- Lower leg of a humanoid, from knee to ankle; right side.
- Datum: knee axis at the leg's middle; x outward, y back, z up.
- Knee: two tapered roller bearings, 42 mm outside and 15 wide, outer faces at x = ±20.5.
- Knee link: on a pin with a 12 mm stem, pressed in 30 deep from x = 20.5, at y = −9.7, z = 38.8. It pulls or pushes with up to 9.8 kN.
- Knee stop: on the thigh. 3° past straight it meets the back of the lever's nose, which has a radius of 12 mm round the link's pin.
- Ankle: axis at z = −400; a cross 27.8 mm wide between two needle cups of 14 × 10.
- Two drives, 58 mm across, with 41 mm pilots and six M3 screws on a 52 mm circle. One faces outward at z = −157, mounting face x = 13; one inward at z = −237, x = −13. A lead joins them.
- Shin cover: M3 screws at x = ±12, at y −27, z −75 and y −9, z −312.
- Knee torque: 298 N m peak.
- 100 a year.

Knee torque bends this part fore and aft, so most of the metal lies in a front and a rear flange. They are joined by a web 5 mm thick, left by milled pockets. The beam is 24 mm wide at its waists and 38 where the drives sit.

Each drive hangs on a 6 mm plate, and the two face opposite ways so that their cranks work on opposite sides. A slot right through between them lets the lead cross.

The knee housing has a radius of 27 mm, 6 mm of wall round the bearings. The link's lever grows out of it in one piece. Over its 30 mm stem the pin presses with 9,800 / (12 × 30) = 27 MPa on average. At the bottom, two cheeks 10 mm thick hold nearly the full length of the needle cups.

At 100 a year a forging die wouldn't pay, so it is milled from solid 7075 in four set-ups and painted.

CAD program (CadQuery, mm):

```python
"""Right shank: the left one, mirrored. The origin is on the knee axis; in the result x points inward, against the brief's datum."""

import math
import cadquery as cq

SHANK = 400
ANKLE_DRIVES = (243, 163)  # heights of the two drives above the ankle axis
SMALL_D, SMALL_PLATE, SMALL_SPIGOT = 58, 6, 41
SMALL_MOUNT = (6, 3, 52, 0)  # count, screw size, bolt circle, start angle
LEAD_IN = 0.4  # chamfer at the mouth of a seat
GRIP = 0.02  # interference of a bearing's outer ring
CLEARANCE = 3.4
COUNTERBORE = 6.2


def polar(r, angle):
    return r * math.cos(math.radians(angle)), r * math.sin(math.radians(angle))


def both(points):
    """The right half of a symmetric outline, completed by its mirror image."""
    return [*points, *((-p[0], *p[1:]) for p in reversed(points) if p[0])]


def outline(corners, y):
    """A closed line parallel to XZ from corners (x, z) or (x, z, radius); the first corner is sharp."""
    line = cq.Workplane("XZ", origin=(0, y, 0)).moveTo(*corners[0][:2])
    for before, corner, after in zip(corners, corners[1:], [*corners[2:], corners[0]]):
        if len(corner) == 2:
            line = line.lineTo(*corner)
            continue
        point, radius = cq.Vector(*corner[:2]), corner[2]
        back = (cq.Vector(*before[:2]) - point).normalized()
        on = (cq.Vector(*after[:2]) - point).normalized()
        half = back.getAngle(on) / 2
        run = radius / math.tan(half)
        start, end = point + back * run, point + on * run
        middle = point + (back + on).normalized() * (radius / math.sin(half) - radius)
        line = line.lineTo(start.x, start.y).threePointArc((middle.x, middle.y), (end.x, end.y))
    return line.close()


def hull(circles, start, end):
    """A prism along X, like a belt laid anticlockwise round circles (y, z, radius); a negative radius is a hollow."""
    runs = []
    for (u0, v0, r0), (u1, v1, r1) in zip(circles, [*circles[1:], circles[0]]):
        angle = math.degrees(math.atan2(v1 - v0, u1 - u0) - math.acos((r0 - r1) / math.hypot(u1 - u0, v1 - v0)))
        (du0, dv0), (du1, dv1) = polar(r0, angle), polar(r1, angle)
        runs.append(((u0 + du0, v0 + dv0), (u1 + du1, v1 + dv1)))
    belt = cq.Workplane("YZ", origin=(start, 0, 0)).moveTo(*runs[0][0])
    for (_, leave), (following, _) in zip(runs, [*runs[1:], runs[0]]):
        belt = belt.lineTo(*leave).tangentArcPoint(following, relative=False)
    return belt.close().extrude(end - start)


def bore(at, way, d, depth):
    """A seat along X (way 1) or -X (way -1), entered over a lead-in chamfer."""
    profile = [(0, 0), (0, d / 2 + LEAD_IN), (way * LEAD_IN, d / 2), (way * depth, d / 2), (way * depth, 0)]
    return cq.Workplane("XY", origin=at).polyline(profile).close().revolve(360, (0, 0, 0), (1, 0, 0))


NEEDLE = (10.02, 14, 10)  # BK1010, pressed to depth with a stepped mandrel; its closed end keeps dirt out and the pin in
ANKLE_MOUNT_X = 13
KNEE_BEARING = (20, 42, 15)  # 32004, a pair back to back
KNEE_HALF = 20.5
KNEE_LEVER = polar(40, 104)  # y and z of the link's pin, from the knee axis
KNEE_NOSE = 12
KNEE_PIN_STEM = 12
KNEE_PIN_SEAT = KNEE_PIN_STEM - 0.03
SHANK_WAIST, SHANK_WEB, ANKLE_HALF = 12, 2.5, 24
SHIN_POINTS = [(-27, -75), (-9, -312)]
SHIN_HOLES = [(3, 6), (2.5, 7)]  # diameter and depth of the thread and of its tap drill


def shank_profile():
    upper, lower = (z - SHANK for z in ANKLE_DRIVES)
    return [(0, 0, 27), (*KNEE_LEVER, KNEE_NOSE), (-24, -8, 11), (-29, -80, 11), (0, lower, 31.5), (-120, -380, -105), (0, -SHANK, 13),
            (130, -345, -115), (0.01, lower, 31.5), (0, upper, 31.5), (72, -72, -67)]


def make_left_shank():
    """An I-beam with two drive seats, the knee's bearing housing and lever, and the ankle fork."""
    upper, lower = (z - SHANK for z in ANKLE_DRIVES)
    wide = ANKLE_MOUNT_X + SMALL_PLATE
    front_view = both([(ANKLE_HALF, -SHANK - 20), (ANKLE_HALF, -356, 25), (SHANK_WAIST, -331, 25), (SHANK_WAIST, -296, 40), (wide, lower - 37, 30),
                       (wide, upper + 37, 30), (SHANK_WAIST, -96, 40), (SHANK_WAIST, -54, 25), (KNEE_HALF, -32, 20), (KNEE_HALF, 60)])
    # Pockets with round corners
    pockets = [
        [(-25, -36, 6), (-28, -58, 6), (-8, -64, 6), (-2, -36, 6)],
        [(-29, -93, 6), (-27, -118, 6), (2, -116, 6), (-6, -86, 6)],
        [(-19, -197, 6), (19, -197, 6)],
        [(-13, -279, 6), (-9, -297, 6), (7, -297, 6), (12, -279, 6)],
        [(-4, -327, 6), (-2, -350, 6), (3, -350, 6), (4, -327, 6)],
    ]
    part = hull(shank_profile(), -25, 25).intersect(outline(front_view, 60).extrude(120), clean=False)

    # Ankle fork
    fork = cq.Workplane("XY", origin=(0, 0, 3.5 - SHANK)).box(28, 80, 67).edges("|Y").fillet(6.5)
    part = part.cut(fork, clean=False)
    for s in (1, -1):
        part = part.cut(bore((s * ANKLE_HALF, 0, -SHANK), -s, NEEDLE[1], 12), clean=False)

    for pocket in pockets:
        part = part.cut(hull(pocket, -30, -SHANK_WEB), clean=False).cut(hull(pocket, SHANK_WEB, 30), clean=False)
    part = part.cut(hull(pockets[2], -30, 30), clean=False)

    # Drive seats, with counterbored screw holes
    count, size, circle, start = SMALL_MOUNT
    for s, z in zip((1, -1), (upper, lower)):
        at = (s * ANKLE_MOUNT_X, 0, z)
        place = cq.Plane(origin=at, xDir=(0, 0, -s), normal=(s, 0, 0))
        housing = cq.Workplane(place).circle((SMALL_D + 0.6) / 2).extrude(-50)
        holes = cq.Workplane(place).polarArray(circle / 2, start, 360, count).circle(CLEARANCE / 2).extrude(SMALL_PLATE + 0.5)
        heads = (
            cq.Workplane(place)
            .workplane(offset=SMALL_PLATE - size)
            .polarArray(circle / 2, start, 360, count)
            .circle(COUNTERBORE / 2)
            .extrude(size + 0.5)
        )
        part = (
            part.cut(housing, clean=False)
            .cut(bore(at, s, SMALL_SPIGOT, SMALL_PLATE + 0.5), clean=False)
            .cut(holes, clean=False)
            .cut(heads, clean=False)
        )

    # Knee bearings and the link's pin
    for s in (1, -1):
        part = part.cut(bore((s * KNEE_HALF, 0, 0), -s, KNEE_BEARING[1] - GRIP, KNEE_BEARING[2]), clean=False)
    part = part.cut(cq.Workplane("YZ", origin=(-30, 0, 0)).circle((KNEE_BEARING[1] - 4) / 2).extrude(60), clean=False)
    part = part.cut(bore((KNEE_HALF, *KNEE_LEVER), -1, KNEE_PIN_SEAT, 50), clean=False)

    # Shin screws
    for s in (1, -1):
        for d, depth in SHIN_HOLES:
            holes = cq.Workplane("YZ", origin=(s * SHANK_WAIST, 0, 0)).pushPoints(SHIN_POINTS).circle(d / 2).extrude(-s * depth)
            part = part.cut(holes, clean=False)
    return part


piece = make_left_shank()

result = piece.mirror("YZ")
```
